The top of a single-acting lift cylinder needs a screwed cover that guides the rod and stops the piston. Air above the piston is vented, so there is no oil pressure here.

The datum is the barrel's end face, which the cover seats on. Below it the barrel's mouth is 65 mm in bore, with a vent hole at 50 mm that must stay open. Above it a collar, 22 mm high, has an M76 × 2 thread over its upper 18 mm. The rod is 35 mm. Fit a dry bush, 35 × 39 × 30 mm, and a wiper, 35 × 45 × 7 mm.

The piston's neck, 50 mm in diameter with a 1 mm chamfer at its end, must stop 30 mm below the datum, at up to 16.2 kN. The rod's end fitting comes down to 26 mm above the collar. Dusty store; 300 a year.

With no pressure above the piston, the cover needs only a bush and a wiper, and no rod seal. Cast iron suits it: the loads are compressive, it turns cleanly, and its thread won't readily gall in a steel collar.

A 64.8 mm spigot reaches down 30 mm, where its end face is the piston's stop. It leaves the vent clear. The neck bears on the ring between 39 and 48 mm, so 16.2 kN gives about 26 MPa. Over 18 mm of thread the shear is about 8 MPa.

The bush sits in the spigot, and the wiper in a 7 mm recess at the top. Between them the bore is 36 mm, clear of the rod. The bush's length may run 0.25 mm over, so in a 30 mm seat it could stand proud of the stop, and the neck would strike it first. The seat is therefore 31 mm deep, and the bush is pressed home in it, which keeps it at least 0.75 mm behind the stop. The head is 22 mm high and finishes flush with the collar, so it is tightened by a pin spanner in two 6 mm holes. Spigot and bush seat are turned in one chucking to run true.

The part in OpenSCAD (millimetres):

```openscad
// Gland. Seats on the barrel's end, holds the rod's bush and stops the piston.

$fn = 96;

PLATE = 10;
CHAMFER = 1;
SEAT_Z = 430;
ROD_D = 35;
STROKE = 1400;
BASE_Z = SEAT_Z + 2 * PLATE;
BASE_H = 50;
BASE_SPIGOT = 10;
BARREL_Z = BASE_Z + BASE_H;
CYLINDER_TOP = 2092;
COLLAR_H = 38;
COLLAR_LAP = 16;
GLAND_THREAD = 76;
GLAND_H = COLLAR_H - COLLAR_LAP;
BARREL_L = CYLINDER_TOP - GLAND_H - BARREL_Z;  // too long for the lathe, so a welded collar bears the thread
PISTON_H = 50;
NECK_L = 80;
MOUTH_D = 65;
GLAND_D = MOUTH_D - 0.2;
GLAND_BORE = ROD_D + 1;
BUSH_D = 39;  // ISO 3547 bush
BUSH_L = 30;
BUSH_SINK = 1;  // keeps the longest bush behind the piston's stop
GLAND_SPIGOT = BARREL_L - BASE_SPIGOT - PISTON_H - NECK_L - STROKE;
WIPER_D = 45;
WIPER_H = 7;
SPANNER_PCD = 58;
SPANNER_HOLE = 6;

eps = 0.01;

module spigot() {
    r = GLAND_D / 2;
    c = 1.5 * CHAMFER;
    rotate_extrude()
        polygon([
            [0, -GLAND_SPIGOT],
            [r - c, -GLAND_SPIGOT],
            [r, -GLAND_SPIGOT + c],
            [r, eps],
            [0, eps]
        ]);
}

module head() {
    r = GLAND_THREAD / 2;
    c = 1.5 * CHAMFER;
    rotate_extrude()
        polygon([
            [0, 0],
            [r - c, 0],
            [r, c],
            [r, GLAND_H - c],
            [r - c, GLAND_H],
            [0, GLAND_H]
        ]);
}

difference() {
    union() {
        head();
        spigot();
    }

    // rod bore
    translate([0, 0, -GLAND_SPIGOT - eps])
        cylinder(d = GLAND_BORE, h = GLAND_SPIGOT + GLAND_H + 2 * eps);

    // wiper seat
    translate([0, 0, GLAND_H - WIPER_H])
        cylinder(d = WIPER_D, h = WIPER_H + eps);

    // pin spanner holes
    for (a = [90, 270])
        rotate([0, 0, a])
            translate([SPANNER_PCD / 2, 0, GLAND_H - SPANNER_HOLE])
                cylinder(d = SPANNER_HOLE, h = SPANNER_HOLE + eps);

    // bush seat
    translate([0, 0, -GLAND_SPIGOT - eps])
        cylinder(d = BUSH_D, h = BUSH_L + BUSH_SINK + eps);
}
```
